Under a server's motherboard, the steel deck has a hatch 408 mm wide and 176 mm deep. Two equal lids, side by side, close it and hold up the board where processors and memory sit. Design the lid.

Datum: the middle of the lid's half of the hatch, on the deck's top face (x across, y to the rear, mm).
- M2.5 screws from above into the deck at x ±209, y ±28.
- The board's underside is 4 mm above the deck. Rubber bumpers stuck on the lid and the steel back plates under the processor sockets, both 3 mm high, fill the gap, so nothing else may stand up there.
- M3 screws come down through the processor sockets at x ±64.7 and ±134.3, y 18, and need threads.
- Load: a memory module pressed home with 100 N, at worst in mid-span. The board should hardly move.
- Cables pass below; 25 mm under the deck's top is free.
- 8,000 a year.

The load spans 418 mm between screws, so the lid is a channel: 1.0 mm galvanised steel, 87.6 mm wide, with both long sides turned down to 19 mm below the deck's top.

Its second moment of area is about 3,800 mm⁴, against 7 mm⁴ for the flat sheet. With 100 N in the middle it sags 100 x 418³ / (48 x 210,000 x 3,800) = 0.19 mm, at about 45 MPa.

The channel hangs in the hatch with 1 mm clear at each end. Only the top sheet runs on, to x ±213.5, and lies on the deck. That puts the lid's face 1 mm up, which leaves exactly the bumpers' 3 mm. The M2.5 seats are countersunk to keep it flat.

The M3 threads are in collars extruded downwards, since 1 mm of sheet alone holds too few turns. Their pattern is repeated at y -18, so the lid fits either way round. Turret punch and brake suit the volume.

The model, in OpenSCAD:

```openscad
// Deck lid. A screwed channel across the deck's hatch; it carries processors and memory

$fn = 96;
eps = 0.01;

T = 1;
FLUSH_SCREW = [4, 2.9];
COLLAR_H = 1;
HATCH_X = 204;  // two lids open the way to the rear backplane
HATCH_Y = 447;
LID_X = 213.5;
LID_W = 88;
LID_H = 20;
LID_SCREWS = [for (s = [-1, 1], y = [-28, 28]) [s * 209, y]];
CPUS = [[-99.5, 465], [99.5, 465]];
SOCKET_SCREWS_X = [-34.8, 34.8];  // through bolster, board and back plate into the lids

LID_COLLARS = [for (c = CPUS, u = SOCKET_SCREWS_X, s = [-1, 1]) [c[0] + u, s * (c[1] - HATCH_Y)]];

w = LID_W / 2 - 0.2;

// A section from edge to top, its upper corners rounded.
module section(x, top, edge, r) {
    hull() {
        for (s = [-1, 1])
            translate([s * (x - r), top - r]) circle(r);
        translate([-x, edge]) square([2 * x, top - r - edge]);
    }
}

// A flat with both sides turned down.
module channel(x, top, edge) {
    length = 2 * (HATCH_X - 1);
    rotate([90, 0, 90])
        linear_extrude(length, center = true)
            difference() {
                section(x, top, edge, 2 * T);
                section(x - T, top - T, edge - eps, T);
            }
}

module flat() {
    translate([-LID_X, -(w - 3), 0])
        cube([2 * LID_X, 2 * w - 6, T]);
}

module collars() {
    for (p = LID_COLLARS)
        translate([p[0], p[1], -COLLAR_H])
            cylinder(h = COLLAR_H + T / 2, d = 3 + T);
}

// A 90 degree countersunk hole, down from z = 0.
module csk_hole(d, csk_d) {
    translate([0, 0, -LID_H]) cylinder(h = LID_H + 1, d = d);
    translate([0, 0, -csk_d / 2])
        cylinder(h = csk_d / 2 + eps, r1 = 0, r2 = csk_d / 2 + eps);
}

module lid() {
    difference() {
        union() {
            channel(w, T, T - LID_H);
            flat();
            collars();
        }
        for (p = LID_SCREWS)
            translate([p[0], p[1], T])
                csk_hole(FLUSH_SCREW[1], FLUSH_SCREW[0]);
        for (p = LID_COLLARS)
            translate([p[0], p[1], -COLLAR_H - 1])
                cylinder(h = COLLAR_H + T + 2, d = 3);
    }
}

lid();
```
